- A robot's first axis is stopped by a lever that swings over against a shoulder. This part is the lever's pivot, and keeps it from lifting off.
- Datum: the machined pad on the iron base that the lever lies on.
- Below the pad: a blind bore, 28 across and 34 deep.
- Above it: the steel lever, 36 thick with a 30 bore, which swings 44° either way by hand force.
- Worst load, with the drive at full torque: 37 kN sideways at the lever's mid-height, and 0.9 kN m that tips the lever in about the same direction.
- A crash at full speed may ruin the part; it is then replaced.
- The turning part of the robot passes over the pivot, 44 above the pad.
- Dusty hall, no regular greasing. 1,200 a year.

Bending where the pin leaves the base settles the material. The side load gives 37 kN × 18 mm = 0.67 kN m, and tipping adds 0.9. On a 28 mm section that is about 1.57 × 10⁶ / 2,170 = 720 MPa. Mild steel would bend. 42CrMo4, hardened and tempered to 40 HRC, has a tensile strength of about 1,250 MPa.

The pin is turned, hardened, ground on its seats and blackened against rust. Its lower end is 28.06 across and 33 long, a press fit that stops 1 mm short of the bore's floor. No screw or clip is needed. But after a crash the pin has to come out again, and a plain head would give no hold for that: the bore is blind, the lever leaves no room to grip under the head, and the fit holds with some 70 kN. So the head has an M16 thread in its middle for a puller, 24 deep and cut before hardening. A 10.9 screw in it bears 130 kN. The hole ends 8 mm above the pad, so the section that bends most stays solid. The puller goes on while the robot's turning part stands clear of the pivot.

The journal is 29.94 across, so the lever swings with 0.06 of play. It is 36.5 long for a lever of 36, and the spare 0.5 keeps the lever from being pinched. A head of 38, 4 mm thick, holds the lever down and ends 40.5 above the pad.

The part in FreeCAD (millimetres):

```python
"""Stopper pivot. Z points up from the pin's lower end; the base's pad is at z = 33."""

import FreeCAD as App
import Part
from FreeCAD import Vector

TIGHT = 0.02
LEAD = 0.5  # chamfer on turned edges
STOPPER_T = 36
PIVOT_D = 30
PIVOT_DEPTH = 34
PULLER_D, PULLER_PITCH, PULLER_DEPTH = 16, 2, 24  # thread in the head, to pull the pin out after a crash
# steps of (diameter, z at which it ends), from z = 0
STOPPER_PIVOT = ((PIVOT_D - 2 + 3 * TIGHT, PIVOT_DEPTH - 1), (PIVOT_D - 3 * TIGHT, PIVOT_DEPTH + STOPPER_T - 0.5), (38, PIVOT_DEPTH + STOPPER_T + 3.5))


def turned(profile):
    """Revolves a profile of (radius, height) about the Z axis."""
    points = [Vector(r, 0, z) for r, z in profile]
    face = Part.Face(Part.makePolygon(points + points[:1]))
    return face.revolve(Vector(0, 0, 0), Vector(0, 0, 1), 360)


(end_d, end_top), (pivot_d, pivot_top), (head_d, top) = STOPPER_PIVOT
core, floor = PULLER_D - PULLER_PITCH, PULLER_DEPTH + 2 * PULLER_PITCH  # the thread's drill, and how deep its full diameter goes

outside = [
    (0, 0),
    (end_d / 2 - LEAD, 0),
    (end_d / 2, LEAD),
    (end_d / 2, end_top),
    (pivot_d / 2 - LEAD, end_top),
    (pivot_d / 2, end_top + LEAD),
    (pivot_d / 2, pivot_top),
    (head_d / 2 - LEAD, pivot_top),
    (head_d / 2, pivot_top + LEAD),
    (head_d / 2, top - LEAD),
    (head_d / 2 - LEAD, top),
]
# The puller's thread is plain at the major diameter, and ends in the drill's point
inside = [
    (PULLER_D / 2, top),
    (PULLER_D / 2, top - PULLER_DEPTH),
    (core / 2, top - PULLER_DEPTH),
    (core / 2, top - floor),
    (0, top - floor - 0.3 * core),
]

result = turned(outside + inside)
Part.show(result)
```
